Design the removable floor of a field robot; it carries most of the equipment, including a 1.2 kg battery. Five a year; dust and splash from below.

x runs forward from the pivot line, y left from the centreline, in mm. The body's underside spans x −272 to 178, y ±157.5.

- M5 fixing nuts: x −250, −30, 150; y ±138.5
- Screw heads to clear, 9.5 wide: x ±14, y ±138.5
- Buffers to clear, 20 wide: x ±92.6, y ±144.5. Pegs on the rockers, 12 thick, hang below them from y ±142 outward: at x ±83 with the rockers level, and between x ±70 and ±93 as these swing 10° each way; the floor must drop past both
- Laser head swings through x −94 to −38, y −30 to 70
- Its bracket, M4: x −127, −112; y −22, 34
- 12 mm bushes: (85, 0), (−190, 116), (−135, 105), (−135, 65), (−48, ±110), (−18, ±110)
- 22 mm bush: (50, 0)
- Camera: 14 mm lens (125, 0), M3 at y ±14
- Grommet, 16 mm hole: (−144, −32)
- Battery strap, M4: (−190, ±93)

Nearly everything here is a hole in a known place, so the floor is one flat sheet, laser cut in one go. I take 2 mm aluminium 5052, anodised against wet soil. It weighs about 0.7 kg; steel of the same thickness would weigh about 2 kg.

The outline stays 2 mm inside the body's underside. At each buffer a notch runs from x 70 to 107 and in to y 131. That clears the buffer by at least 3.5 mm and, with the rockers level, the peg by more than 6 mm, so the floor drops straight out. At full swing a peg reaches in to x 64 and would catch the sheet by 6 mm, so stand the robot on level ground before taking the floor out.

The laser head gets a window of 65 x 122 mm, from x −100 to −35 and y −42 to 80, at least 3 mm clear of its swing.

The six fixing holes are 6 mm for M5 screws, to take up the error of a welded frame. The screw heads at the clamps pass through 12 mm holes, so the sheet lies flat on the rails. Bush holes are 0.5 mm over size. Outline and window corners have a 5 mm radius.

The model, in build123d:

```python
"""Floor."""

import math
from types import SimpleNamespace
from build123d import *

def sin(angle):
    return math.sin(math.radians(angle))


SIDES = (-1, 1)  # right, left
CORNERS = [(side, end) for side in SIDES for end in (-1, 1)]  # right rear, right front, left rear, left front
CLEAR = {3: 3.4, 4: 4.5, 5: 5.5, 6: 6.6, 8: 9}  # ISO 273 clearance holes
WHEEL_D = 175
LEG_ANGLE, LEG_L, APEX = 40, 547, 4.5  # the legs' axes cross APEX above the pivot
AXLE_Z = WHEEL_D / 2
PIVOT_Z = AXLE_Z + LEG_L * sin(LEG_ANGLE) - APEX
BODY_W = 315
REAR = -272
NOSE = 288
CHAMFER_RUN = 110
HALF = BODY_W / 2
BOTTOM = PIVOT_Z - 39.5
BROW = NOSE - CHAMFER_RUN
SLOT_L = 12
SLOT_W = 7
SLOT_LINE = 19
RAIL_Y = HALF - SLOT_LINE
DECK_SCREWS_X, CLAMP_SCREW_X = (-250, -30, 150), 14
DECK_SCREWS = [(x, side * RAIL_Y) for side in SIDES for x in DECK_SCREWS_X]
CLAMP_SCREWS = [(end * CLAMP_SCREW_X, side * RAIL_Y) for side, end in CORNERS]
FLOOR_T, FLOOR_INSET, FLOOR_NOTCH, FLOOR_NOTCH_Y = 2, 2, (70, 107), 131
AIM = Vector(-66, 0, BOTTOM - 33)
HOOD_SCREWS = [(x, y) for x in (-61, -46) for y in (-22, 34)]
LASER_WELL = (-100, -35, -42, 80)
BATTERY_X = -190
STRAP_SCREW_Y = 93
GROMMET_AT = (-144, -32)
GROMMET_HOLE = 16
CAMERA_X = 125
CAMERA_SCREW_Y = 14
CAMERA_LENS_D = 14
LARGE_BUSH, SMALL_BUSH, BUSH_PLAY = 22, 12, 0.5
SENSOR_AT = (50, 0)
TILT_AT = (85, 0)
FUSES_AT = ((-135, 105), (-135, 65))
CHARGE_AT = (-190, 116)
MOTOR_SOCKETS = [(-33 + 15 * end, side * 110) for side, end in CORNERS]
KEY_W = 3.2
KEY_REACH = 12.85


def block(x0, x1, y0, y1, z0, z1, mode=Mode.ADD):
    with Locations(((x0 + x1) / 2, (y0 + y1) / 2, (z0 + z1) / 2)):
        Box(abs(x1 - x0), abs(y1 - y0), abs(z1 - z0), mode=mode)


def pierced(plane, outline, holes=(), slots=(), corner=0):
    """A flat outline with round holes (u, v, d) and, where given, slots (u, v, turn); the floor has none."""
    with BuildSketch(plane) as flat:
        Polygon(*outline, align=None)
        if corner:
            fillet(flat.vertices(), corner)
        for d in {hole[2] for hole in holes}:
            with Locations(*[hole[:2] for hole in holes if hole[2] == d]):
                Circle(d / 2, mode=Mode.SUBTRACT)
        if slots:
            with Locations(*[Location((u, v), turn) for u, v, turn in slots]):
                SlotOverall(SLOT_L, SLOT_W, mode=Mode.SUBTRACT)
    return flat.sketch


def rectangle(u0, u1, v0, v1):
    return [(u0, v0), (u1, v0), (u1, v1), (u0, v1)]


def flat_layout(t, outline, holes=(), slots=(), corner=0, windows=(), keyed=(), tapped=()):
    return SimpleNamespace(t=t, outline=outline, holes=list(holes), slots=slots, corner=corner, windows=windows, keyed=list(keyed), tapped=list(tapped))


def floor_outline():
    """It is notched round the buffers, so that it drops out past the rockers' pegs when the rockers are level."""
    edge, (near, far) = HALF - FLOOR_INSET, FLOOR_NOTCH
    notches = [p for a, b in ((-far, -near), (near, far)) for p in ((a, edge), (a, FLOOR_NOTCH_Y), (b, FLOOR_NOTCH_Y), (b, edge))]
    left = [(REAR + FLOOR_INSET, edge), *notches, (BROW - FLOOR_INSET, edge)]
    return [(x, -y) for x, y in left] + left[::-1]


FLOOR = flat_layout(
    FLOOR_T, floor_outline(),
    [(*p, CLEAR[5] + 0.5) for p in DECK_SCREWS] + [(*p, 12) for p in CLAMP_SCREWS] + [(AIM.X + x, y, CLEAR[4]) for x, y in HOOD_SCREWS]
    + [(*p, SMALL_BUSH + BUSH_PLAY) for p in (TILT_AT, CHARGE_AT, *FUSES_AT, *MOTOR_SOCKETS)] + [(*GROMMET_AT, GROMMET_HOLE), (CAMERA_X, 0, CAMERA_LENS_D + 1), (*SENSOR_AT, LARGE_BUSH + BUSH_PLAY)]
    + [hole for s in SIDES for hole in ((BATTERY_X, s * STRAP_SCREW_Y, CLEAR[4]), (CAMERA_X, s * CAMERA_SCREW_Y, CLEAR[3]))],
    corner=5, windows=[rectangle(*LASER_WELL)])
f = FLOOR

with BuildPart() as sheet:
    extrude(pierced(Plane.XY, f.outline, f.holes + f.keyed + f.tapped, f.slots, f.corner), f.t, clean=False)
    for window in f.windows:
        extrude(pierced(Plane.XY, window, corner=f.corner), f.t, mode=Mode.SUBTRACT)
    for u, v, _ in f.keyed:
        block(u, u + KEY_REACH, v - KEY_W / 2, v + KEY_W / 2, 0, f.t, Mode.SUBTRACT)

result = sheet.part
```
